When a pool robot's basket is out, a hand can reach the pump behind it. Design the guard on that side. It must let water in freely, as part of 22 m³/h, and come off toward the basket's bay for service.

Datum: the pump's upright axis; x to the tail, z from the pool floor.
- No opening over 8 mm.
- Below is a flat box lid at z 143; above, the front half of the pump's ring starts at z 200.4.
- Inside, keep a radius of 40 mm clear for the motor's plate.
- Behind, the fixed half of the pump has its joint face at x 0, with pilots for 3.5 mm screws at y ±50, z 160 and 188.
- The basket's rear wall is about 77 mm in front of the axis.
- 40,000 a year, always wet.

The guard closes the front half of the inflow, so it is a half ring: 45 mm outer radius, a 3 mm wall, and 56.3 mm high. That leaves 0.5 mm above the box lid and 0.6 below the pump's ring. Flat flanges 3 mm thick lie against the joint face. Four screws go in from the bay, where the service hand is.

Water enters through 24 slots in six rows. They are 5.2 mm high at the back and widen to 6.0 at the front of the ring, below the limit of 8, with bars of about 3 mm or more between rows.

All slots run parallel to x instead of radially. The mould then opens along x and forms ring, flanges and slots without a slide. Where the outer slots leave the curved wall at a slant they would end in a thin edge, so they are cut back there.

It is ABS, injection moulded. Hidden in the hull, it sees no sun.

The part in FreeCAD (millimetres):

```python
"""Inflow ring cover. A louvred half ring that keeps fingers in the basket's bay from the impeller."""

import FreeCAD as App
import Part
from FreeCAD import Vector
from math import radians, sqrt, tan

WALL = 3  # covers
RIB_DRAFT = 0.6
CLEAR = {2.9: 3.2, 3: 3.4, 3.5: 3.9, 4: 4.5, 4.2: 4.6}
BOX_TOP = 143
INFLOW_R = 45
DUCT_FOOT = 200
DUCT_SCREW_Y = 50
RING_SCREWS_Z = (160, 188)
SIDES = (-1, 1)
AHEAD = Vector(-1, 0, 0)


def slope(angle):
    return tan(radians(angle))


def frame(at, length, width, lift=0):
    x, y, z = at
    corners = [Vector(x - lift, y + a * length / 2, z + b * width / 2) for a, b in ((-1, -1), (1, -1), (1, 1), (-1, 1))]
    return Part.makePolygon(corners + corners[:1])


def pad(at, length, width, height, draft=RIB_DRAFT):
    """A drafted pocket or box that goes ahead: length x width at its root, the length along y."""
    less = 2 * height * slope(draft)
    return Part.makeLoft([frame(at, length, width), frame(at, length - less, width - less, height)], True, True)


r, foot, top = INFLOW_R, BOX_TOP + 0.5, DUCT_FOOT - 0.2
inner, end = r - WALL, DUCT_SCREW_Y + 6
z = foot - 1
y = sqrt(r**2 - 3**2)  # where the ring meets its flanges
profile = Part.Wire([
    Part.makeLine(Vector(0, inner, z), Vector(0, end, z)),
    Part.makeLine(Vector(0, end, z), Vector(-3, end, z)),
    Part.makeLine(Vector(-3, end, z), Vector(-3, y, z)),
    Part.Arc(Vector(-3, y, z), Vector(-r, 0, z), Vector(-3, -y, z)).toShape(),
    Part.makeLine(Vector(-3, -y, z), Vector(-3, -end, z)),
    Part.makeLine(Vector(-3, -end, z), Vector(0, -end, z)),
    Part.makeLine(Vector(0, -end, z), Vector(0, -inner, z)),
    Part.Arc(Vector(0, -inner, z), Vector(-inner, 0, z), Vector(0, inner, z)).toShape(),
])
cover = Part.Face(profile).extrude(Vector(0, 0, top - foot + 2))
cover = cover.common(pad((0, 0, (top + foot) / 2), 150, top - foot, 50))

slots = [pad((-6, y, foot + 5.8 + 9 * k), w, 5.2, r, draft=-RIB_DRAFT) for k in range(6) for y, w in ((-33, 15), (-11.8, 20), (11.8, 20), (33, 15))]
lands = [slot.translated(Vector(-9, 4 * s, 0)) for slot in slots for s in SIDES if s * slot.BoundBox.Center.y > 30]  # blunt the edge where an outer slot leaves the ring
holes = [Part.makeCylinder(CLEAR[3.5] / 2, 3, Vector(0, s * DUCT_SCREW_Y, z), AHEAD) for z in RING_SCREWS_Z for s in SIDES]
cover = cover.cut(slots + lands + holes).removeSplitter()

result = cover
Part.show(result)
```
